Each arm of a spray drone carries its motor's controller. This part seats the circuit board above the arm tube. Datum: tube axis, at the controller's middle; x along the arm, z up, mm.

- Tube: 50 outside, with 26 mm lead openings in its top at x ±40.
- Leads: at each opening a slit rubber bung grips them. It seals in a 26 mm hole in the tray's floor, with a flange 30 across on top, and reaches down through the tube's wall.
- Board: 132 × 64 × 2, underside at z 43, holes for 2.9 screws at (±61, ±19). Its corners are cut away beyond x ±47.5, y ±25.
- A soft pad under the lid presses down on transistors at x −12 and 8, y 0 and ±20.8. The board must not sag there.
- Lid: 143 × 71, underside at z 48, on a seal 0.8 thick when squeezed.
- Clamp below the tube: top edge at z −9. Lid and clamp both use 4.2 tapping screws at (±53, ±30.5).
- Rain and spray liquid; must not keep burning.
- Four per machine, 2,000 a year.

The job is a dry tray above and a saddle below, on a round tube. With 2,000 a year I mould both as one piece in flame-retardant glass-filled nylon. The mould parts near the tray's floor, and the walls taper by 1° upward and downward from there.

The floor lies 1 mm above the tube. Only the end walls straddle it, in notches of 25 mm radius, so the clamp's pull goes into two clear seats. Two 26 mm holes in the floor stand over the tube's openings; the bungs close them round the leads and keep the tray dry from below.

Four bosses at the corners run the full height and take screws from both ends: the lid's from above, the clamp's from below. The board's cut corners clear them.

The board rests on four screw posts. Six more posts, 4.4 mm across at the floor, stand directly under the transistors, so the pad presses against a support and not against the board's free span. The rim ends at z 47.2, which leaves 0.8 mm for the seal.

The part in CadQuery (millimetres):

```python
"""Controller housing. A saddle on the tube with a tray above it for the board; six posts hold the transistors up against the gap pad."""

import math
import cadquery as cq

TUBE_D = 50
ESC_L = 144
ESC_W = 72
ESC_FLOOR = 26
ESC_TOP = 48
ESC_SKIRT = -8
ESC_WALL = 2.4
ESC_BOLTS = [(sx * 53, sy * 30.5) for sx in (-1, 1) for sy in (-1, 1)]
ESC_WAYS, ESC_WAY_D = (-40, 40), 26
ESC_BOARD_Z = 43
ESC_BRIDGES = (-20.8, 0, 20.8)
ESC_HIGH = -12
ESC_LOW = 8
ESC_LEDGE, ESC_PROP_D = (1.2, 2.4), 4.4  # the step round the housing
ESC_BOARD_SCREWS = [(sx * 61, sy * 19) for sx in (-1, 1) for sy in (-1, 1)]
GASKET_FIT = 0.8
BLEND = 0.8


def sin(degrees):
    return math.sin(math.radians(degrees))


def cos(degrees):
    return math.cos(math.radians(degrees))


def tan(degrees):
    return math.tan(math.radians(degrees))


def plan(inset, z):
    """The outline of the housing at z, so much further in."""
    sketch = cq.Sketch().rect(ESC_L - 2 * inset, ESC_W - 2 * inset).vertices().fillet(6 - inset)
    return sketch.moved(cq.Location((0, 0, z)))


def drafted(inset, z0, z1, draft=1.0):
    """A body that has the inset outline at z0 and narrows toward z1."""
    narrower = inset + abs(z1 - z0) * tan(draft)
    return cq.Workplane("XY").placeSketch(plan(inset, z0), plan(narrower, z1)).loft(ruled=True)


def posts(points, d, z0, z1, draft):
    """Rounds of diameter d at z0 that narrow toward z1."""
    height = abs(z1 - z0)
    cone = cq.Solid.makeCone(
        d / 2, d / 2 - height * tan(draft), height, cq.Vector(0, 0, z0), cq.Vector(0, 0, z1 - z0)
    )
    return cq.Workplane("XY").pushPoints(points).eachpoint(lambda loc: cone.moved(loc))


def tube_notch(radius, z, x0, x1, flare=3):
    """The room of a tube along x, open downward to z."""
    side, foot = radius * cos(flare), radius * sin(flare)
    mouth = side + abs(z - foot) * tan(flare)
    return (
        cq.Workplane("YZ", origin=(x0, 0, 0))
        .moveTo(side, foot)
        .lineTo(mouth, z)
        .lineTo(-mouth, z)
        .lineTo(-side, foot)
        .threePointArc((0, radius), (side, foot))
        .close()
        .extrude(x1 - x0)
    )


ESC_RIM = ESC_TOP - GASKET_FIT
floor = ESC_FLOOR + ESC_WALL


def inside_corner(edge):
    """Whether an edge is at the foot of a wall, post or blind hole, or between a bolt post and the wall."""
    box, centre = edge.BoundingBox(), edge.Center()
    x, y = abs(centre.x), abs(centre.y)
    bolt_x, bolt_y = ESC_BOLTS[-1]
    if box.zlen > 1:
        return abs(x - bolt_x) < 4 and bolt_y + 2 < y < bolt_y + 4
    ledge_rim = (
        max(box.xmax, -box.xmin) > ESC_L / 2 + 0.5 or max(box.ymax, -box.ymin) > ESC_W / 2 + 0.5
    )
    drilled = math.hypot(x - ESC_WAYS[1], y) < 1 or math.hypot(x - bolt_x, y - bolt_y) < 1
    return ESC_FLOOR - 0.1 < centre.z < floor + 1.1 and not ledge_rim and not drilled


# shell, with the ledge round it
housing = (
    drafted(0, ESC_FLOOR, ESC_RIM)
    .union(drafted(0, ESC_FLOOR, ESC_SKIRT))
    .union(drafted(-ESC_LEDGE[0], ESC_FLOOR, ESC_FLOOR + ESC_LEDGE[1], 2))
    .cut(drafted(ESC_WALL, ESC_RIM, floor))
    .cut(drafted(ESC_WALL, ESC_SKIRT, ESC_FLOOR))
)

# bolt posts
for z in (ESC_RIM, ESC_SKIRT):
    housing = housing.union(posts(ESC_BOLTS, 8.8, ESC_FLOOR, z, 0.6))
for z in (ESC_RIM, ESC_SKIRT):
    bolt_d = 3.2 + 2 * tan(0.5) * abs(z - ESC_FLOOR)
    housing = housing.cut(posts(ESC_BOLTS, bolt_d, z, ESC_FLOOR, 0.5))

# board screws and transistor props
props = [(x, y) for x in (ESC_HIGH, ESC_LOW) for y in ESC_BRIDGES]
housing = (
    housing.union(posts(ESC_BOARD_SCREWS, 6.6, floor, ESC_BOARD_Z, 1))
    .cut(posts(ESC_BOARD_SCREWS, 2.5, ESC_BOARD_Z, floor + 1, 0.6))
    .union(posts(props, ESC_PROP_D, floor, ESC_BOARD_Z, 1))
)

# tube and wire ways
ways = (
    cq.Workplane("XY", origin=(0, 0, ESC_FLOOR))
    .pushPoints([(x, 0) for x in ESC_WAYS])
    .circle(ESC_WAY_D / 2)
    .extrude(ESC_WALL)
)
housing = housing.cut(tube_notch(TUBE_D / 2, -30, -ESC_L, ESC_L)).cut(ways)

result = housing.edges().filter(inside_corner).fillet(BLEND)
```
